This bar joins a walking exoskeleton's spine, hips and harness behind the wearer's pelvis; two are needed a year, for dry indoor use. From its centre, two spine rails are held by M5 screws that pass through at 45 mm to each side and 0 and ±22 mm in height, and belt plates by M5 screws at 66 and ±18. Hip tube sockets, 36 mm wide and 56 high, sit 102 mm out, each on four M5 screws at ±10 and ±23 from its middle and one in the middle. Each leg strap loops round a 40 mm sleeve on an M5 bolt, whose middle lies 52 mm out and 61 below, its outer end tilted 11 degrees down. A fall puts up to 1,850 N on each strap, and each hip tube twists its socket with 80 N m.

Rails and sockets bolt flat against the bar, so a laser-cut plate does the job, with its holes drilled and tapped in a jig. I choose 7075, 10 mm thick, which gives the M5 threads two diameters of depth.

The plate is 250 × 60 mm, just larger than the sockets' outline. A hip's 80 N m twists it between socket and rail. With the two belt holes taken off the height, that is 80,000 / (0.3 × 50 × 10²) = 53 MPa.

The strap bolts lie in the plane of the plate, so each runs through two ears cut in one piece with it. They stand 40 mm apart to take the sleeve and are turned by the strap's 11 degrees. An ear is 6 mm wide. Beside its 5.5 mm hole 27 mm² remain, so half of 1,850 N gives 34 MPa. The ears' roots have radii of 5 mm. A 22 × 36 mm window lies between the rails.

The model, in FreeCAD:

```python
"""Pelvic bar, lying flat: from its centre x runs across the wearer and y up; z runs away from him, starting at the face on his side."""

import math
import FreeCAD as App
import Part
from FreeCAD import Vector

HIP_TILT = 52  # the hip actuator's neck points up and back, from the trunk's axis
CLEAR = {3: 3.4, 4: 4.5, 5: 5.5, 6: 6.6}
SOCKET_BASE = 22
SOCKET_SCREW = (10, 23)
BACK_X = 119
BACK_T = 3
PELVIS_T, PELVIS_H, PELVIS_W, PELVIS_SOCKET_Y, PELVIS_WINDOW = 10, 60, 250, 102, (22, 36)
RAIL_Y = 45
RAIL_FOOT_Z = (-22, 0, 22)
BELT_SCREW = (66, 18)
LEG_STRAP_Y = 64
LEG_STRAP_TILT = 11
LEG_PIN, LEG_SLEEVE, LEG_EAR = 62, (5.3, 10, 40), (6, 7)  # each ends in a sewn loop round a sleeve on a bolt, so far down the strap, between two ears of the pelvic bar: width, length past the bolt
BACK_REAR = BACK_X + BACK_T
PELVIS_X = BACK_REAR + PELVIS_T + SOCKET_BASE
PELVIS_Z = PELVIS_X / math.tan(math.radians(HIP_TILT))


def polar(r, angle):
    return r * math.cos(math.radians(angle)), r * math.sin(math.radians(angle))


def four(x, y, middle=(0, 0)):
    return [(middle[0] + i * x, middle[1] + j * y) for i in (-1, 1) for j in (-1, 1)]


def rounded(x, y, r):
    """A plate of the bar's thickness, centred on the origin, with rounded corners."""
    plate = Part.makeBox(x, y, PELVIS_T, Vector(-x / 2, -y / 2, 0))
    return plate.makeFillet(r, [e for e in plate.Edges if abs(e.CenterOfMass.z - PELVIS_T / 2) < 0.01])


def rod(d, z0, z1, spots):
    return [Part.makeCylinder(d / 2, z1 - z0, Vector(x, y, z0)) for x, y in spots]


RAIL_FOOT_HOLES = [(side * RAIL_Y, PELVIS_Z + z) for side in (-1, 1) for z in RAIL_FOOT_Z]  # across, and up from the hips' axis
BELT_HOLES = [(side * BELT_SCREW[0], PELVIS_Z + way * BELT_SCREW[1]) for side in (-1, 1) for way in (-1, 1)]
PELVIS_THREADS = ([(y, z - PELVIS_Z) for y, z in BELT_HOLES]
                  + [spot for side in (-1, 1) for spot in [(side * PELVIS_SOCKET_Y, 0), *four(*SOCKET_SCREW, (side * PELVIS_SOCKET_Y, 0))]])
PELVIS_HOLES = [(y, z - PELVIS_Z) for y, z in RAIL_FOOT_HOLES]


def strap_pin(side):
    """On the pelvic bar: the middle of a leg strap's bolt, with x along it, and y up the strap."""
    down, inward = polar(-1, LEG_STRAP_TILT)
    return App.Placement(Vector(side * (LEG_STRAP_Y + LEG_PIN * inward), LEG_PIN * down, PELVIS_T / 2),
                         App.Rotation(Vector(0, 0, 1), -side * LEG_STRAP_TILT))


(wide, past), gap, low = LEG_EAR, LEG_SLEEVE[2] / 2, -PELVIS_H / 2

ears, pins = [], []
for side in (-1, 1):
    place = strap_pin(side).toMatrix()
    for x in (-gap - wide, gap):
        ear = Part.makeBox(wide, past + LEG_PIN, PELVIS_T, Vector(x, -past, -PELVIS_T / 2))
        ear = ear.makeFillet(2, [e for e in ear.Edges if abs(e.CenterOfMass.y + past) < 0.01 and abs(e.CenterOfMass.z) < 0.01])
        ears.append(ear.transformed(place))
    reach = gap + wide + 1
    pin = Part.makeCylinder(CLEAR[5] / 2, 2 * reach, Vector(-reach, 0, 0), Vector(1, 0, 0))
    pins.append(pin.transformed(place))

bar = rounded(PELVIS_W, PELVIS_H, 5).multiFuse(ears).removeSplitter()
# where the ears meet the bar's lower edge
roots = [e for e in bar.Edges
         if abs(e.CenterOfMass.y - low) < 0.01
         and abs(e.CenterOfMass.z - PELVIS_T / 2) < 0.01
         and abs(e.CenterOfMass.x) < PELVIS_SOCKET_Y]
bar = bar.makeFillet(5, roots)

bar = bar.cut(rounded(*PELVIS_WINDOW, 8))
bar = bar.cut(rod(5, -1, PELVIS_T + 1, PELVIS_THREADS))
bar = bar.cut(rod(CLEAR[5], -1, PELVIS_T + 1, PELVIS_HOLES))
bar = bar.cut(pins)

result = bar
Part.show(result)
```
